One hand lifts a round pool robot out of the water by this part, with 85 N while it is full, gripping at y = 137 and z = 184 mm and pulling 50 degrees from upright toward the tail (x to the side, y to the tail, z up from the floor, all from the robot's axis). The shell offers four sockets with floors at z = 116 mm, at x = ±126, y = -80 and x = ±141, y = -48 mm: 9 mm round at +x, 2 mm longer across the robot at -x, each with a 2 mm chamfer round its mouth and passing a 2.9 mm screw from below. A dome of 92 mm radius and 198 mm height stands in the middle, the shell's skin lies at z = 134 mm under the grip, and 30,000 are needed a year, for sun, knocks and pool water.

The grip is far behind the sockets, so I make one horseshoe in tough polycarbonate that passes the dome on both sides. The bow is 27 mm wide, and its underside leaves about 44 mm over the shell for fingers.

About the front sockets the pull gives 217 x 54 - 68 x 65 = 7,300 N mm. Over two feet and 32 mm that is about 115 N on each rear screw. Prying across the foot adds to it, and I expect up to 185 N, to be tested. The bosses are therefore 8.4 mm across, which keeps 185 N under 4 MPa, with 1.2 mm rounds at their roots and 2.6 mm pilots, since PC cracks round tighter ones.

The section is a channel 11.5 mm deep with 4 mm walls, open below, so it has no thick lumps and draws without slides. Each foot's toe ends in a small land, as a feather edge would chip.

CAD program (build123d, mm):

```python
"""Handle."""

import functools
import math
from build123d import *

DRAFT = 0.6  # degrees, on ribs, bosses and tubes
LEAN = math.tan(math.radians(DRAFT))
CORNER_R = 1.2  # where two walls meet in an inside corner
PC_PILOT_D = 2.6
BAND_Z = 98
SHELL = [(169.3, BAND_Z), (167.6, 105), (163, 113.5), (156.2, 121.7), (147, 129.2), (137.5, 134.3), (128.5, 137.6)]
STEPS = [(125, 140.2), (117.8, 140.7), (114.5, 142.7), (107, 143.1), (104, 145)]
DECK_R, DECK_Z = 91.6, 144  # the seat of the dome
HANDLE_INNER = [(127, -125), (121, -100), (114.5, -74), (110.5, -43), (107, -5), (102.5, 33), (92.5, 61), (76, 86), (55, 106), (29, 119.5), (0, 124)]
HANDLE_OUTER = [(176, -125), (164, -75), (151, -44), (141.5, -24), (134.5, -2), (128.5, 24), (121.5, 49), (109, 78), (90.5, 104), (67, 125.5), (36, 143.5), (0, 151)]
HANDLE_TOP = [(-130, 170, 70), (-90, 191, 95), (-45, 205, 112), (0, 206.5, 128), (50, 202, 147), (100, 192.5, 167.5), (135, 189.5, 182), (175, 189.5, 188)]  # y, height in the middle, height at x = 160
HANDLE_FOOT_R, HANDLE_T, HANDLE_DEPTH = 157, 4, 11.5
HANDLE_TOE_Z = 121.7  # each foot ends in a land, not in a feather edge
HANDLE_SCREWS, HANDLE_SEAT_Z = [(s * x, y) for s in (-1, 1) for x, y in ((126, -80), (141, -48))], 116
HANDLE_BOSS_D = 8.4


def outline(*runs, tangents=None):
    """A closed face: a tuple is a corner, a list is a spline, which may be given its tangents at both ends; straight lines join them."""
    edges, ends = [], [(run[0], run[-1]) if isinstance(run, list) else (run, run) for run in runs]
    for run, (_, a), (b, _) in zip(runs, ends, ends[1:] + ends[:1]):
        if isinstance(run, list):
            edges.append(Edge.make_spline([Vector(p) for p in run], tangents))
        if math.dist(a, b) > 1e-6:
            edges.append(Edge.make_line(a, b))
    return Face(Wire(edges))


def inset(points, by):
    """The curve moved to its left."""
    moved = []
    for k, (x, y) in enumerate(points):
        way = (Vector(points[min(k + 1, len(points) - 1)]) - Vector(points[max(k - 1, 0)])).normalized()
        moved.append((x - by * way.Y, y + by * way.X))
    return moved


def turned(*runs, tangents=None):
    """A body of revolution from its half section (radius, height)."""
    return Solid.revolve(Plane.XZ * outline(*runs, tangents=tangents), 360, Axis.Z).rotate(Axis.Z, 90)


def post(d, tip, root, at=(0, 0)):
    """A drafted round post, d across at its tip."""
    wide = d / 2 + abs(root - tip) * LEAN
    return Pos(*at) * turned((0, tip), (d / 2, tip), (wide, root), (0, root))


def bore(d, mouth, end, at=(0, 0), lead=0.4, lean=0.0):
    """A hole with a lead-in at its mouth; it narrows inward if it leans."""
    way = math.copysign(1, end - mouth)
    return Pos(*at) * turned((0, mouth - way * 0.1), (d / 2 + lead + 0.1, mouth - way * 0.1), (d / 2, mouth + way * lead), (d / 2 - lean * abs(end - mouth), end), (0, end))


pc_pilot = functools.partial(bore, PC_PILOT_D, lean=LEAN)


def mirrored(half):
    """The whole of a curve that ends on the middle line."""
    return half + [(-x, y) for x, y in half[-2::-1]]


@functools.cache
def shell(depth=0.0):
    """The upper shell as a solid, or the room that lies so deep under its skin."""
    side = inset(SHELL, depth)
    side[0] = (side[0][0] + 0.1 * depth, BAND_Z - bool(depth))
    steps = [(r - 0.3 * depth, z - depth) for r, z in STEPS]
    seat = [(DECK_R + 3 * depth, steps[-1][1]), (DECK_R + depth, DECK_Z - depth), (0, DECK_Z - depth)]
    with BuildPart() as part:
        with BuildSketch(Plane.XZ) as section:
            add(outline((0, side[0][1]), side, *steps, *seat))
            fillet([v for v in section.vertices() if STEPS[-1][0] - 2 < v.X < SHELL[-1][0] - 0.1], 5)  # the outermost step's foot is sharp on the skin only
        revolve(axis=Axis.Z)
    return part.part.rotate(Axis.Z, 90)


@functools.cache
def vault(drop=0.0):
    """All that lies under the handle's top surface, which arches across the robot."""
    with BuildPart() as part:
        for y, middle, side in HANDLE_TOP:
            fall = (middle - side) * (180 / 160) ** 2
            with BuildSketch(Plane.XZ.offset(-y)):
                with BuildLine():
                    Bezier((-180, middle - drop - fall), (0, middle - drop + fall), (180, middle - drop - fall))
                    Polyline((180, middle - drop - fall), (180, 0), (-180, 0), (-180, middle - drop - fall))
                make_face()
        loft()
    return part.part


def handle_prism(depth=0.0):
    """The handle's horseshoe outline, drafted, so far inside its skin."""
    with BuildPart() as part:
        for z in (110, 210):
            by = depth + (z - 175) * 0.02
            inner, outer = inset(mirrored(HANDLE_INNER), -by), inset(mirrored(HANDLE_OUTER), by)
            with BuildSketch(Plane.XY.offset(z)):
                add(outline(inner, outer[::-1]))
        loft(ruled=True)
        add(turned((0, 100), (HANDLE_FOOT_R + 2 - depth, 100), (HANDLE_FOOT_R - 2 - depth, 140), (HANDLE_FOOT_R - 4 - depth, 215), (0, 215)), mode=Mode.INTERSECT)
    return part.part


@functools.cache
def make_handle():
    with BuildPart() as handle:
        add(handle_prism())
        add(vault(), mode=Mode.INTERSECT)
        fillet(handle.faces().sort_by(Axis.Z)[-1].edges(), 1.5)
        add(vault(HANDLE_DEPTH), mode=Mode.SUBTRACT)
        add(shell(), mode=Mode.SUBTRACT)
        split(bisect_by=Plane.XY.offset(HANDLE_TOE_Z))
        add(handle_prism(HANDLE_T) & vault(HANDLE_T + 0.3), mode=Mode.SUBTRACT)  # hollow from below
        add([post(HANDLE_BOSS_D, HANDLE_SEAT_Z, 160, at) & vault(HANDLE_T / 2) for at in HANDLE_SCREWS])
        fillet(handle.edges(Select.NEW), CORNER_R)
        add([pc_pilot(HANDLE_SEAT_Z, 160, at) & vault(HANDLE_T) for at in HANDLE_SCREWS], mode=Mode.SUBTRACT)
    return handle.part


result = make_handle()
```
